Between the two cheeks of a robot's forearm swings a body that carries the last motor and gear, and beyond them a 35 kg load centred 217 mm from the swing axis. Design that body.

Datum: wrist centre, x along the swing axis, y back (mm).

- Swing gear's output: Ø70, face at x = −42, twelve M6 screws on Ø42 with a hard steel ring, Ø53.5 and 1.5 thick, under their heads, one Ø4 pin on Ø62.
- Support hub on the other side: pilot Ø54, face at x = 45, six M4 on Ø66. Two motor leads enter through it.
- Last drive: round plate Ø90 on y = −69, twelve M4 and two Ø4 pins on Ø82. Its motor is 60 square and reaches back to y = 35.
- Fork: free from x = −48 to 47, and to 108 behind the axis.
- Peak torque about x: 213 N m.
- Coolant jets; low weight matters.
- Yearly need: 600.

The body is a box round the motor, at the far end of the arm, so I cast it in aluminium A356-T6. One sand core makes the motor's room, 63 mm square, and the bore towards the hub.

It is 90 mm wide, which matches the drive plate and clears the fork on both sides. It is 104 mm high at the front. The front corners swing at √(69² + 52²) = 86 mm, inside the 108 mm available. The back is rounded to 58 mm about the swing axis, which makes the body 2 × 58 = 116 mm high there.

The swing gear's screws can only be reached from inside. The 54 mm hub bore therefore runs right across the body and stops 4 mm short of the gear's face. It passes the M6 heads, which span 52 mm, and the 53.5 mm ring under them, and leaves a web for them to clamp. At a friction of 0.12 the peak torque needs 213 / (12 × 0.021 × 0.12) = 7.0 kN from each screw. Bare heads would press that into the aluminium at 160 MPa, close to its yield; the ring halves it. They go in before the motor does.

Both sides and the front are milled. The two swing-axis bores are finished from both sides in one clamping, so that hub and gear share one axis.

Bare metal joints to the drive plate, the hub and the gear would let coolant creep into the motor's room. All three are therefore put together with anaerobic flange sealant, which needs no groove and leaves the milled faces metal to metal. It gets a day to cure before the first coolant, and whoever opens a joint must clean it and seal it anew.

On the plate and the hub the sealant covers the whole face and rings every screw. Water can also creep down the plate's screws, and only 41 × cos 30° − 2 − 31.5 = 2.0 mm of metal lies between the nearest holes and the room. At the room's corners the plate covers just 45 − 42.5 = 2.5 mm, so the film must not break there. On the gear the sealant goes only round the Ø70 rim, and none into the seat: the push then wipes the excess outward, and the clamped face stays dry.

The part in CadQuery (millimetres):

```python
"""Wrist body. J5 is the swing axis, J6 the last drive."""

import math
import cadquery as cq

DRAFT = 1.1  # degrees, on the outer cast walls; the core is drawn without
SLOPE = math.tan(math.radians(DRAFT))
LEAD = 0.8  # lead-in chamfer of seats and spigots
PITCH = {3: 0.5, 4: 0.7, 5: 0.8, 6: 1, 8: 1.25, 10: 1.5, 12: 1.75}
CLEAR = {3: 3.4, 4: 4.5, 5: 5.5, 6: 6.6, 8: 9, 10: 11, 12: 13.5}

J5_DOWEL = (4, 12)
UNIT5_OUTPUT = 70
UNIT5_DEPTH = 20
UNIT5_BOLT_PCD = 42
UNIT5_DOWEL_PCD = 62
J5_WEB = 4
UNIT6_PCD = 82
LEFT_FLOOR_X = -62
WRIST_W, WRIST_H, WRIST_BACK_R, WRIST_FACE_Y, WRIST_ROOM = 90, 104, 58, -69, 63
HUB_PILOT = 54
HUB_PCD = 66


def turned(points):
    """A profile of (radius, height) revolved about Z."""
    return cq.Workplane("XZ").polyline(points).close().revolve(360, (0, 0, 0), (0, 1, 0)).val()


def reamed(d, depth):
    r = d / 2
    return turned([(0, 1), (r, 1), (r, -depth), (0, -depth - 0.6 * r)])


def tapped(d, depth):
    r, core = d / 2, round(d - PITCH[d], 1) / 2
    drilled = depth + 2.5 * PITCH[d]
    return turned([(0, 1), (r, 1), (r, -depth), (core, -depth), (core, -drilled), (0, -drilled - 0.6 * core)])


def holes(places, tool):
    """The tool at each of the places on a workplane."""
    return places.eachpoint(lambda loc: tool.moved(loc), True)


def wrist_outside():
    half = WRIST_H / 2
    knee = -math.sqrt(WRIST_BACK_R ** 2 - half ** 2)
    side, reach = WRIST_W / 2 + 2.5, 60
    lean = side - reach * SLOPE
    drafted = (
        cq.Workplane("XZ")
        .polyline([(-side, 0), (-lean, -reach), (lean, -reach), (side, 0), (lean, reach), (-lean, reach)])
        .close()
        .extrude(100, both=True)
    )
    return (
        cq.Workplane("YZ")
        .moveTo(knee, half)
        .threePointArc((WRIST_BACK_R, 0), (knee, -half))
        .lineTo(WRIST_FACE_Y, -half)
        .lineTo(WRIST_FACE_Y, half)
        .close()
        .extrude(WRIST_W / 2 + 5, both=True)
        .intersect(drafted)
        .edges()
        .filter(
            lambda e: e.geomType() == "LINE"
            and abs(e.Center().x) > WRIST_W / 2
            and abs(e.Center().z) > half - 1
        )
        .chamfer(6)
    )


def wrist_room():
    """The J6 motor's room as cast."""
    return (
        cq.Workplane("XZ", origin=(0, 39, 0))
        .rect(WRIST_ROOM, WRIST_ROOM)
        .extrude(39 - WRIST_FACE_Y + 10)
        .edges("|Y")
        .fillet(5)
    )


J5_OUTPUT_X = LEFT_FLOOR_X + UNIT5_DEPTH
J5_BOLT_X = J5_OUTPUT_X + J5_WEB
J6_DOWEL = (4, 16)  # a round dowel and a diamond pin centre the J6 drive, and its reducer shuts them in

# Flange sealant goes on the whole faces under the J6 plate and the hub, but only round the rim of the J5 output, whose clamped face stays dry
right = WRIST_W / 2
output_r, hub_r = UNIT5_OUTPUT / 2, HUB_PILOT / 2

output_seat = (
    cq.Workplane("XY")
    .polyline([
        (-right, 0),
        (-right, output_r + LEAD),
        (-right + LEAD, output_r),
        (J5_OUTPUT_X, output_r),
        (J5_OUTPUT_X, 0),
    ])
    .close()
    .revolve(360, (0, 0, 0), (1, 0, 0))
)
hub_seat = (
    cq.Workplane("XY")
    .polyline([
        (right, 0),
        (right, hub_r + LEAD),
        (right - LEAD, hub_r),
        (J5_BOLT_X, hub_r),
        (J5_BOLT_X, 0),
    ])
    .close()
    .revolve(360, (0, 0, 0), (1, 0, 0))
)

output_face = cq.Workplane("ZY", origin=(J5_OUTPUT_X, 0, 0))
hub_face = cq.Workplane("YZ", origin=(right, 0, 0))
front = cq.Workplane("XZ", origin=(0, WRIST_FACE_Y, 0))

bolts = output_face.polarArray(UNIT5_BOLT_PCD / 2, 15, 360, 12).circle(CLEAR[6] / 2).extrude(-(J5_WEB + 1))
output_dowel = holes(output_face.pushPoints([(0, UNIT5_DOWEL_PCD / 2)]), reamed(J5_DOWEL[0], J5_DOWEL[1] / 2 + 1))
hub_screws = holes(hub_face.polarArray(HUB_PCD / 2, 0, 360, 6), tapped(4, 9))
reducer_screws = holes(front.polarArray(UNIT6_PCD / 2, 0, 360, 12), tapped(4, 12))
dowels = holes(front.polarArray(UNIT6_PCD / 2, 75, 360, 2), reamed(J6_DOWEL[0], 8))

result = (
    wrist_outside()
    .intersect(cq.Workplane("XY").box(WRIST_W, 200, 200))
    .cut(wrist_room())
    .cut(output_seat)
    .cut(hub_seat)
    .cut(bolts)
    .cut(output_dowel)
    .cut(hub_screws)
    .cut(reducer_screws)
    .cut(dowels)
)
```
